We need 100 lids a year for the arm that tightens the last belt of a telescope drive. The lid lies on the arm's lower half, 0.9 mm above the belt's middle plane, and may reach 6.5 mm above that plane, where a fixed brace follows 0.4 mm further on. From the 8 mm pivot bar's axis, in mm, it must steady a 7.9 mm axle at (5.2, 36.6), whose 17 mm idler reaches 4.5 above the plane; shut in an adjuster 11 across and 10 high at (1.8, −22.5), drawn toward −x by an M5 screw; and meet holes for 2.5 x 8 mm screws at (3.3, 23.8), (1.5, 10.4) and (1, −11). The belt bends 29° over the idler under up to 168 N.

The idler is pressed with 2 x 168 x sin 14.5° = 84 N, and the lid takes about half of it at the axle's end. The 8.1 mm hole bears on about 1.5 mm of axle, so the pressure is 42 / (7.9 x 1.5) = 3.5 MPa, which PETG stands.

The lid is 5.6 mm thick and printed on its outer face, so its hollows open upward. Over the idler 1.6 mm remains, with a 10 mm collar that stops the bearing's inner ring and leaves the outer one free. Over the adjuster 1.3 mm is enough, since the screw pulls sideways.

The three screw heads are sunk 2.8 mm, so that nothing rubs on the brace. The slot for the tension screw is shared with the lower half.

The model, in CadQuery:

```python
"""Arm D lid."""

import math
import cadquery as cq

CENTRE = (0, 0)


def polar(radius, angle, about=CENTRE):
    return about[0] + radius * math.cos(math.radians(angle)), about[1] + radius * math.sin(math.radians(angle))


M5_LENGTH, M5_CLEAR = 20, 5.5  # thread-forming screws for plastic
M25_CLEAR, M25_POCKET, M25_BRIDGE = 2.9, 5.4, 0.2  # bridge: the step of a seat that is printed over its pocket
PITCH = 3
BELT_W = 9
BELT_BACK = 0.8
SMALL, OUTPUT = 20, 100  # teeth
BELT_TEETH = 116  # 348 long
BAR_D = 8
BAR_SLIP = BAR_D + 0.2
EVEN_BAR = polar(73, 131.5)  # carries compound pulleys 2 and 4
FRONT_PIVOT = (-62, -6)  # arms B and D
COLLAR_D = 10
ARM_T = 13
AXLE_HOLE = BAR_D + 0.1  # the lid's hole for the end of an idler's axle; the belt keeps the play to one side
IDLER_D, ARM_EYE, ARM_NOSE, ARM_BOSS, ARM_GAP, ARM_SPLIT, ARM_SEAT = 17, 15, 13, 9, 0.4, 0.9, 3.7  # the last: the seat of the screws' heads
IDLER_FLOAT = 0.2
ADJUSTER_D, ADJUSTER_TAIL, ADJUSTER_H, ADJUSTER_PLAY = 11, 4, 10, 0.2  # a round nut with a flat tail; its play on each side
PULL_SEAT = 3
PAD_D = 17.5
PAD_SLOT = 8.5
PULL, PULL_GAP = (-75, -28.5), 3  # the tension screw, its head facing -x: under its head, take-up
ARM_REACH = 37
ARM_SWING = (90, 76)  # the arm's angle with the belt slack, and overtight
ARM_SCREWS = [(24, 82), (10.5, 82), (11, -85)]  # radius and angle from the pivot


def pitch_radius(teeth):
    return teeth * PITCH / (2 * math.pi)


def wraps(wheels):
    """For a band that runs anticlockwise over wheels (x, y, r), r negative where it is pressed inward:
    each wheel with the angle at which the band arrives, the angle of wrap and the straight run that follows."""
    runs = []
    for (x1, y1, r1), (x2, y2, r2) in zip(wheels, wheels[1:] + wheels[:1]):
        apart = math.hypot(x2 - x1, y2 - y1)
        lean = math.asin((r1 - r2) / apart)
        runs.append((math.atan2(y2 - y1, x2 - x1) + lean - math.pi / 2, apart * math.cos(lean)))
    found = []
    for wheel, (arrives, _), (leaves, run) in zip(wheels, runs[-1:] + runs, runs):
        way = math.copysign(1, wheel[2])
        found.append((wheel, arrives, way * (way * (leaves - arrives) % math.tau), run))
    return found


def band_length(wheels):
    return sum(r * wrap + run for (_, _, r), _, wrap, run in wraps(wheels))


def belt_wheels(setting):
    """Large wheel, small wheel and idler. setting: the arm's angle."""
    return [(*CENTRE, pitch_radius(OUTPUT)), (*EVEN_BAR, pitch_radius(SMALL)), (*polar(ARM_REACH, setting, FRONT_PIVOT), -IDLER_D / 2 - BELT_BACK)]


def tensioned():
    """The wheels with the belt just taut."""
    slack, tight = ARM_SWING
    for _ in range(40):
        middle = (slack + tight) / 2
        slack, tight = (middle, tight) if band_length(belt_wheels(middle)) < BELT_TEETH * PITCH else (slack, middle)
    return belt_wheels(slack)


def outline(discs, z=0):
    """A closed wire drawn tight round discs (x, y, r), listed anticlockwise; a negative r is a hollow."""
    path = [[polar(r, math.degrees(arrives + part * wrap), (x, y)) for part in (0, 0.5, 1)] for (x, y, r), arrives, wrap, _ in wraps(discs)]
    drawn = cq.Workplane("XY", origin=(0, 0, z)).moveTo(*path[0][0])
    for arc, following in zip(path, path[1:] + path[:1]):
        drawn = drawn.threePointArc(arc[1], arc[2])
        if following is not path[0]:
            drawn = drawn.lineTo(*following[0])
    return drawn.close()


# Seen from the arm's pivot: its idler, its tension screw, and its three closing screws
idler, seat = ((x - FRONT_PIVOT[0], y - FRONT_PIVOT[1]) for x, y in (tensioned()[2][:2], PULL))
screws = [polar(*screw) for screw in ARM_SCREWS]
pad = (seat[0] + PULL_SEAT + PULL_GAP + PAD_D / 2, seat[1])
half, cheek = ARM_T / 2, BELT_W / 2 + ARM_GAP

arm = outline([(*CENTRE, ARM_EYE / 2), (*pad, PAD_D / 2), (*idler, ARM_NOSE / 2)], ARM_SPLIT).extrude(half - ARM_SPLIT)
arm = arm.union(cq.Workplane("XY", origin=(0, 0, ARM_SPLIT)).pushPoints(screws).circle(ARM_BOSS / 2).extrude(half - ARM_SPLIT))

# The pocket in which an adjuster is captive and can swivel a little, and the slot for its screw
tail = (
    cq.Workplane("XY", origin=(pad[0] + ADJUSTER_TAIL + 3 * ADJUSTER_PLAY, pad[1], 0))
    .box(ADJUSTER_D, ADJUSTER_D, 2 * ADJUSTER_H, centered=(False, True, True))
)
room = (
    cq.Workplane("XY", origin=(*pad, 0))
    .circle(ADJUSTER_D / 2 + ADJUSTER_PLAY)
    .extrude(ADJUSTER_H / 2 + ADJUSTER_PLAY, both=True)
    .cut(tail)
)
slot = (
    cq.Workplane("XY", origin=(*seat, 0))
    .box(M5_LENGTH + 2 * PULL_SEAT, PAD_SLOT, M5_CLEAR, centered=(False, True, True))
)
arm = arm.cut(room).cut(slot)

# Room for the idler, and a collar that stops its bearing's inner ring
arm = arm.cut(cq.Workplane("XY", origin=(*idler, -cheek)).circle(IDLER_D / 2 + 1).extrude(2 * cheek))
arm = arm.union(cq.Workplane("XY", origin=(*idler, BELT_W / 2 + IDLER_FLOAT)).circle(COLLAR_D / 2).extrude(ARM_GAP - IDLER_FLOAT))

# Holes for the pivot's bar, the idler's axle and the closing screws
arm = arm.faces(">Z").workplane(origin=(0, 0, half)).pushPoints([CENTRE]).hole(BAR_SLIP)
arm = arm.faces(">Z").workplane(origin=(0, 0, half)).pushPoints([idler]).hole(AXLE_HOLE)
arm = (
    arm.faces(">Z").workplane(origin=(0, 0, half))
    .pushPoints(screws)
    .cboreHole(M25_CLEAR, M25_POCKET, half - ARM_SEAT)
)

# Screw seats that face the print bed: the nozzle spans each pocket with a slot first, and then with a square
width = M25_CLEAR + 0.1
for length, depth in ((M25_POCKET, M25_BRIDGE), (width, 2 * M25_BRIDGE)):
    seats = cq.Workplane("XY", origin=(0, 0, ARM_SEAT)).pushPoints(screws)
    gaps = seats.rect(length, width).extrude(-depth)
    pockets = (
        cq.Workplane("XY", origin=(0, 0, ARM_SEAT))
        .pushPoints(screws)
        .circle(M25_POCKET / 2)
        .extrude(-depth)
    )
    arm = arm.cut(gaps.intersect(pockets))

result = arm
```
